- Side rail of the rear half of a folding wagon's floor. One piece must serve left and right.
- Datums: the floor's centre hinge axis (x = 0) and the wagon's middle plane (y = 0).
- Centre hinge: a 5 mm rivet at x = 0. The other half's rail has its inner face at y = 166.75, with a 2 mm washer between. Both rails rest there on a 12 mm square cross bar, its top 6 mm below the rivet's axis.
- Foot: a 5 mm rivet at x = 322.7, in a slot from y = 171.5 to 184. Both rivets lie square to the middle plane.
- Cross tubes join its inner side at x = 38 and x = 275.
- Worst load, from a 60 kg item near one side: 450 N down at x = 275 and 45 N at x = 38.
- Painted after joining; used outdoors. 200,000 a year.

The two ends cannot lie on one line: the hinge end belongs 19 mm further in than the foot. A straight tube set askew would meet both rivets at 3.4° and bind on its washers. The rail is therefore cranked, with both ends parallel and both holes square.

It is 12 x 12 x 0.8 mm S235 tube. The foot takes (450 x 275 + 45 x 38)/322.7 = 389 N, so the moment at the outer cross tube is 389 x 47.7 = 18.6 Nm. Over 117 mm³ that is 159 MPa, a factor of 1.48 on yield.

The crank turns 20° out and back on a CNC bender, at a radius of 36 mm, three times the tube. It starts about 54 mm from the hinge, so the inner cross tube still meets a straight wall. The 5.3 mm holes are drilled in one jig and lie on the tube's mid-height, so the piece turned over fits the other side.

The model, in CadQuery:

```python
"""Rear rail. Cranked inward to lap the front rail.

x = 0 is the centre hinge. y = 0 is the middle of the foot end, 177.75 mm
from the wagon's middle plane, and +y points inward.
"""

from math import cos, radians, sin, tan
import cadquery as cq

PIN_HOLE = 5.3
GAP = 2
SPACER = 7
END_PLAY = 0.5  # a pivot rivet's solid shank is this much longer than its bare stack; the powder coat takes half of it
BAR = (20, 10, 0.8, 2.5)  # each box tube: width, depth, wall, corner radius
ARM = 197
RISE = 35
PIVOT_X = 2 * ARM * cos(radians(RISE))
FRAME = (15, 15, 1, 1.5)
FRONT_OUT = 201  # outer face of the front legs and of the inner bars
RAIL = (12, 12, 0.8, 1.5)
RAIL_END = 8
FRONT_RAIL_Y = FRONT_OUT - FRAME[0] - SPACER - (RAIL[0] + END_PLAY) / 2
REAR_RAIL_Y = FRONT_OUT - BAR[1] - SPACER - (RAIL[0] + END_PLAY) / 2
CRANK, CRANK_AT, CRANK_ANGLE, CRANK_R = REAR_RAIL_Y - FRONT_RAIL_Y + RAIL[0] + GAP, 60, 20, 36

CRANK_RUN = CRANK / tan(radians(CRANK_ANGLE))

# each bend starts and ends this far from its corner
bend = CRANK_R * tan(radians(CRANK_ANGLE / 2))
bend_x, bend_y = bend * cos(radians(CRANK_ANGLE)), bend * sin(radians(CRANK_ANGLE))

REAR_RAIL_PATH = (
    cq.Workplane("XY")
    .moveTo(-RAIL_END, CRANK)
    .lineTo(CRANK_AT - bend, CRANK)
    .tangentArcPoint((CRANK_AT + bend_x, CRANK - bend_y), relative=False)
    .lineTo(CRANK_AT + CRANK_RUN - bend_x, bend_y)
    .tangentArcPoint((CRANK_AT + CRANK_RUN + bend, 0), relative=False)
    .lineTo(PIVOT_X + RAIL_END, 0)
    .wire()
)


def bar(w, h, r):
    section = cq.Sketch().rect(w, h).vertices().fillet(r)
    return (
        cq.Workplane("YZ", origin=(-RAIL_END, CRANK, 0))
        .placeSketch(section)
        .sweep(REAR_RAIL_PATH)
    )


w, h, wall, r = RAIL
pin_holes = (
    cq.Workplane("XZ")
    .pushPoints([(0, 0), (PIVOT_X, 0)])
    .circle(PIN_HOLE / 2)
    .extrude(2 * CRANK, both=True)
)

result = bar(w, h, r).cut(bar(w - 2 * wall, h - 2 * wall, r - wall)).cut(pin_holes)
```
